A spring balancer relieves the shoulder of a robot arm. In its closed tube, bored 128.4 mm, this piston sits on the end of a 30 mm rod and squeezes two nested springs, with up to 9 kN over a 190 mm stroke. The rod's end face is zero, with an M16 thread in it; the tube's head comes as near as 38 mm above. Below, the springs measure 124/94 and 88/68 mm outside and inside. A plastic mandrel, 66 mm across, hangs under the piston with its top at -24 mm and has two M5 threads on a 49 mm circle. The bore is honed and greased, and the piston must not touch it metal to metal. The yearly number is 200.

The springs push the piston off the rod, so one M16 screw from above holds it: 9,000 / 157 = 57 MPa. The rod's end sits 24 mm deep in a 30.05 mm bore, which keeps the disc square.

The disc is 22 mm thick. At the edge of the hub, 9,000 × 21.5 / (π × 66 × 22² / 6) gives about 12 MPa, so ductile iron is ample. With the screw head on top it needs 34 of the 38 mm.

A groove 10.2 mm wide and 1.5 mm below the bore takes a PTFE guide band. The rims beside it stay at least 0.5 mm clear of the tube. The 66 mm hub centres the inner spring and seats the mandrel, whose two screws pass right through.

Two 5.5 mm holes on a 91 mm circle open over the 3 mm gap between the springs, and let air past so that the closed end does not pump. The piston is turned from both ends and drilled in a jig.

The model, in FreeCAD:

```python
"""Piston."""

import math
import FreeCAD as App
import Part
from FreeCAD import Vector


def polar(radius, angle):
    return (radius * math.cos(math.radians(angle)), radius * math.sin(math.radians(angle)))


def ring(circle, count, start=0):
    return [polar(circle / 2, start + 360 * k / count) for k in range(count)]


LEAD_IN = 0.8
CAN_D = 152
CAN_WALL = 12
CAN_BORE = CAN_D - 2 * CAN_WALL + 0.4  # honed to H8 from cold-drawn tube
ROD_D = 30


def steps(z, *runs):
    """From z upward; each run is (diameter, the z where it ends)."""
    points = []
    for d, end in runs:
        points += [(d, z), (d, end)]
        z = end
    return points


SPRING_GUIDE = 66
PISTON_T = 18
BAND_Z, BAND_W, BAND_T = 2, 10.2, 1.5  # the piston runs on a guide band, 0.5 clear of the bore
GUIDE_TOP = -24
GUIDE_SCREWS = ring(49, 2)
OUTSIDE = steps(GUIDE_TOP, (SPRING_GUIDE, -4), (CAN_BORE - 1, BAND_Z), (CAN_BORE - 2 * BAND_T, BAND_Z + BAND_W), (CAN_BORE - 1.2, PISTON_T))
INSIDE = steps(GUIDE_TOP, (ROD_D + 0.05, 0), (17.5, PISTON_T))
HOLES = GUIDE_SCREWS + ring(91, 2, 90)
HOLE_D = 5.5


def lathe_profile(outside, inside):
    """The half section in the XZ plane, anticlockwise, with its square outer corners chamfered."""
    points = [Vector(d / 2, 0, z) for d, z in [*outside, *reversed(inside)]]
    profile = []
    for before, here, after in zip(points[-1:] + points, points, points[1:] + points[:1]):
        come, go = here - before, after - here
        size = min(LEAD_IN, 0.4 * come.Length, 0.4 * go.Length)
        come.normalize()
        go.normalize()
        square = come.cross(go).y < -0.9
        profile += [here - come * size, here + go * size] if square else [here]
    return profile


profile = lathe_profile(OUTSIDE, INSIDE)
section = Part.Face(Part.makePolygon(profile + profile[:1]))
part = section.revolve(Vector(0, 0, 0), Vector(0, 0, 1), 360)

# all the holes go right through
drills = [Part.makeCylinder(HOLE_D / 2, PISTON_T - GUIDE_TOP + 2, Vector(x, y, GUIDE_TOP - 1)) for x, y in HOLES]

result = part.cut(drills)
Part.show(result)
```
